- Part: one side wall of a hollow, welded wheel arm on a shallow-water trencher. Two walls make an arm, two such arms a machine; 16 a year.
- Datum: middle of the arm's root joint, x outward, z up.
- Root plate: 160 mm high, its outer face at x = 12.
- Tip plate: upright at x = 988. The arm meets it 95 mm high, centred at z = −112.
- Top and bottom covers, 8 mm thick, weld in between the walls.
- Outside, gussets are welded on from x = 12 to 55, at z = ±33. A lug may sit from x = 60 to 120, between z = 36 and 48. When the arm is folded, the wall with the lug lies against a 12 mm thick stop on the frame, from x = 30 to 119 at z = 0. Inside, a cross wall stands at x = 47 to 51.
- Hose couplings to the wheel motor lie at x = 969 to 1001, z about −112, in the tip plate's opening, and must be reachable with a spanner. For that the motor and its hoses are drawn out through the arm's tip.
- Root moment 4 kN m from the wheel, 1.14 m out. The arm floods.

The moment falls from root to tip, so the wall tapers with it, from 160 to 95 mm over 976 mm. It is 8 mm 5083, because the gussets load it right beside their welds, where 6061 would have softened.

As a box the arm is lightly stressed. At the first hole the moment is 3.7 kN m and the edge sees about 18 MPa. That allows six holes along the middle line, 167 mm apart: 72, 72, 70, 70, 66 and 48 mm. They let water in and out quickly and save about 0.45 kg a wall. At least 21 mm of plate is left above and below each.

The first hole is centred at x = 93. That starts it beyond the cross wall and the gussets, and leaves 9 mm under the lug. The stop of the folded arm reaches over this hole, and bears only on the 27 mm of plate before it. The last, at x = 928, opens on to the hoses. It ends 17 mm short of their couplings, so these are tightened with the motor drawn out, not through the hole.

The wall is laser-cut flat, with its edges broken on a router. It is the same for both sides of an arm.

The part in FreeCAD (millimetres):

```python
"""Far web: the arm's side wall, drawn flat. x runs outward from the root joint, y is the brief's z, and the thickness lies half to each side of z = 0."""

import math
import FreeCAD as App
import Part
from FreeCAD import Vector

PLATE = 8
THICK = 12
ROOT_Z, TIP_Z = 387, 275
ROOT_H, TIP_H = 160, 95
TIP_T = 10
CAN_FROM = -145


def tan(degrees):
    return math.tan(math.radians(degrees))


root_at = (1057, 3100)
wheel_at = (2200, 3100)
first_hole = 93
hole_pitch = 167
holes = (72, 72, 70, 70, 66, 48)
run = wheel_at[0] + CAN_FROM - TIP_T - root_at[0] - THICK


def slope(level):
    """Fall of the top (1), the middle (0) or the underside (-1), in degrees."""
    return math.degrees(math.atan2(ROOT_Z - TIP_Z + level * (ROOT_H - TIP_H) / 2, run))


def edge(level):
    return [Vector(THICK + x, level * ROOT_H / 2 - x * tan(slope(level)), -PLATE / 2) for x in (0, run)]


points = edge(-1) + edge(1)[::-1]
web = Part.Face(Part.makePolygon(points + points[:1])).extrude(Vector(0, 0, PLATE))

cutters = []
for k, d in enumerate(holes):
    x = first_hole + k * hole_pitch
    y = (THICK - x) * tan(slope(0))
    cutters.append(Part.makeCylinder(d / 2, PLATE + 2, Vector(x, y, -PLATE / 2 - 1)))

result = web.cut(cutters)
Part.show(result)
```
